A belt pulls the drive housing of a linear axis towards its beam with up to 1,542 N; the housing's foot, bolted 54 mm below the belt's axis, can carry this, but the upper part should be propped so that it yields less. The prop has to live in a T-slot of the beam, centred 1 mm above the belt's axis and open at the beam's end, with the housing's face 4 mm beyond that end. From the beam's front face the slot is 6.2 mm wide for 3.5 mm, then 11 mm wide down to its floor at 9.5 mm. Nothing may stand out of the slot, and the prop must be set from the front once the housing is bolted down. Yearly need: 400.

The slot invites a sliding bar that is pushed against the housing and then locked. It is milled from 6061-T6 bar, 31 mm long. Its head, 10.6 mm wide and 5 mm thick, runs under the slot's lips and bridges the 4 mm gap. Even the full 1,542 N on about 48 mm² of end face would be only 32 MPa.

A 5.8 mm tongue fills the slot's neck from the beam's end inward and stays 0.3 mm below the face. With the head it gives 8.2 mm of thread for an M4 set screw, 25 mm from the housing. The screw presses on the slot's floor and forces the head out against the lips.

The grip is friction at two faces: at 0.15 each, every kilonewton of screw force holds about 300 N. The bar therefore shares the pull and stiffens the joint, and the foot remains the main support.

CAD program (FreeCAD, mm):

```python
"""Thrust bar."""

import FreeCAD as App
import Part
from FreeCAD import Vector

LEAD = 0.5  # chamfer round the head's inner face
BEAM_X = 4
SLOT_LIP = 3.5
SLOT_DEPTH = 9.5
NUT_W = 10.6
NUT_T = 5
THRUST_L, THRUST_SCREW, THRUST_NECK, THRUST_SET = 31, 25, 5.8, 0.3  # stiffens the housing against the belt's pull
BACK = Vector(0, 1, 0)

head = Part.makeBox(THRUST_L, NUT_T, NUT_W, Vector(0, SLOT_LIP, -NUT_W / 2))
inner_edges = [e for e in head.Edges if abs(e.CenterOfMass.y - (SLOT_LIP + NUT_T)) < 1e-6]
head = head.makeChamfer(LEAD, inner_edges)

tongue = Part.makeBox(
    THRUST_L - BEAM_X,
    SLOT_LIP - THRUST_SET,
    THRUST_NECK,
    Vector(BEAM_X, THRUST_SET, -THRUST_NECK / 2),
)
bar = head.fuse(tongue).removeSplitter()

tapped = Part.makeCylinder(4 / 2, SLOT_DEPTH, Vector(THRUST_SCREW, 0, 0), BACK)
bar = bar.cut(tapped)

result = bar
Part.show(result)
```
